This panel is the working surface of a dressing table and closes its case from above. Take the middle of its underside as datum, x to the right and y to the rear.

Three uprights, 15 mm thick, stand under it at x = -442.5, 0 and 442.5. The outer two run from y = -198 to 198. Each has 8 mm bores in its upper edge at y = ±136 for cam pins with 11 mm of thread, and holes 21 mm deep at y = ±104 for 8 x 30 dowels. The case back, centred on y = 190.5, has two more such dowel holes at x = ±221.25. Mirror rails pass flat behind the case at y = 198.

It carries 500 N spread over it and may sag 3 mm. Cosmetics get spilt on it, so nothing may open through its upper face. We need 5,000 a year, in black.

The panel spans two bays of 442.5 mm, with 250 N on each. In 15 mm MDF, at 3,000 N/mm², a bay sags 5FL³/384EI = 0.8 mm.

The pins also ask for thickness. Their 11 mm threads need pilots 11.5 mm deep, which leave 3.5 mm of board above them. A 12 mm board would leave 0.5 mm, and the pilots would show or break through.

I make it 900 x 396 mm, flush with the outer faces of the uprights and with the plane of the mirror rails. The dowel holes are 11 mm deep, so a 30 mm dowel has 2 mm to spare in its two holes.

The board is sawn, its upper edges are eased by 0.5 mm, and it is painted. Then all fourteen holes are bored from below: six 5 mm pilots and eight dowel holes. The upper face stays whole, and no hole has to be masked from the paint.

CAD program (CadQuery, mm):

```python
"""Top."""

import cadquery as cq

WIDTH = 900
DEPTH = 396
BOARD = 15
SIDE_X = (WIDTH - BOARD) / 2
BAY_X = SIDE_X / 2
BACK_Y = (DEPTH - BOARD) / 2
CAM_Y = 136
SYSTEM = 32  # pitch of the 32 mm cabinet system
INNER_Y = CAM_Y - SYSTEM  # the dowels in the uprights
EASE = 0.5  # broken edges
PIN_PILOT = (5, 11.5)
DOWEL_IN_FACE = (8.1, 11)


def pair(size):
    return -size, size


def drill(d, depth, points):
    """Holes going up from the underside."""
    return cq.Workplane("XY").pushPoints(points).circle(d / 2).extrude(depth)


UPRIGHT_X = (-SIDE_X, 0, SIDE_X)
TOP_PINS = [(x, y) for x in UPRIGHT_X for y in pair(CAM_Y)]
TOP_DOWELS = [(x, y) for x in UPRIGHT_X for y in pair(INNER_Y)] + [(x, BACK_Y) for x in pair(BAY_X)]

top = (
    cq.Workplane("XY")
    .box(WIDTH, DEPTH, BOARD, centered=(True, True, False))
    .faces(">Z")
    .edges()
    .chamfer(EASE)
    .cut(drill(*PIN_PILOT, TOP_PINS))
    .cut(drill(*DOWEL_IN_FACE, TOP_DOWELS))
)

result = top
```
